- Fifteen cables and hoses rise along a robot's turning axis and twist below this part. It holds the rubber grommet that grips them, so that nothing above it twists.
- Datum: the turning axis, x forward, y left.
- The grommet, centred on the datum, fits a 52 mm hole and has a groove for 3 mm sheet.
- Two upright posts, 13 mm across flats with M8 threads in their ends, stand at (51.1, −29.5) and (45.2, 37.9).
- Keep clear: a motor that is lifted out behind x = −40; another ahead of x = 85; a 32 mm bundle at (−28, −70); a 6 mm cable at (20, 58).
- Lines may push or pull the grommet with 50 N along the axis.
- 150 a year, indoors.

Both posts stand on one side of the bore, because the motor behind needs its way up. The bracket is therefore a plate that overhangs from two screws.

Laser-cut 5052 sheet, 3.04 mm thick, fits the grommet's groove directly. It is tumbled so that no edge cuts the rubber, then powder coated.

The rear edge lies at x = −35, which leaves 5 mm to the motor's path and a 9 mm rim behind the 52 mm bore. The two rear corners are rounded to 28 mm and follow the bore. The plate widens forward to take in both posts and stays about 20 mm short of the front motor.

With 50 N on the grommet, 48 mm from the posts, the plate carries 2,400 N mm. Less its two 9 mm holes it is about 77 mm wide there, which gives some 20 MPa.

The part in build123d (millimetres):

```python
"""Harness bracket."""

import math
from build123d import *

SHEET = 3.04
CLEAR = {3: 3.4, 4: 4.5, 5: 5.5, 6: 6.6, 8: 9, 10: 11, 12: 13.5, 16: 18}
CENTRE = [(0, 0)]


def polar(r, degrees):
    return r * math.cos(math.radians(degrees)), r * math.sin(math.radians(degrees))


TUBE_BORE = 52
BRACKET_SCREWS = [polar(59, a) for a in (-30, 40)]
BRACKET = [(-35, -32, 28), (65, -45, 12), (58, 55, 12), (-35, 29, 28)]  # x, y, corner radius


def spun(points):
    """A solid of revolution about z from (r, z) points."""
    return Solid.revolve(Face(Wire.make_polygon([(r, 0, z) for r, z in points])), 360, Axis.Z)


def rod(d, z0, z1, d1=None):
    return spun([(0, z0), (d / 2, z0), ((d1 or d) / 2, z1), (0, z1)])


def put(plane, solid, spots=CENTRE, mode=Mode.ADD):
    add([solid.moved(plane.location * Pos(x, y)) for x, y in spots], mode=mode)


def take(plane, solid, spots=CENTRE):
    put(plane, solid, spots, Mode.SUBTRACT)


def rounded(points):
    """A polygon from (x, y) or (x, y, corner radius) points."""
    outline = Face(Wire.make_polygon([p[:2] for p in points]))
    for x, y, r in (p for p in points if len(p) == 3):
        outline = outline.fillet_2d(r, [outline.vertices().sort_by_distance((x, y, 0))[0]])
    return outline if outline.normal_at().Z > 0 else -outline


def prism(outline, high, taper=0):
    """An outline raised along z; with a taper, it narrows by that angle."""
    return Solid.extrude_taper(outline, (0, 0, high), taper) if taper else Solid.extrude(outline, (0, 0, high))


def flat_piece(outline, thick):
    put(Plane.XY, prism(outline, thick))


def cut_holes(spots, d):
    take(Plane.XY, rod(d, -1, 10), spots)


with BuildPart() as bracket:  # holds the cables at the top of their straight run on the J1 axis
    flat_piece(rounded(BRACKET), SHEET)
    cut_holes(CENTRE, TUBE_BORE)
    cut_holes(BRACKET_SCREWS, CLEAR[8])

result = bracket.part
```
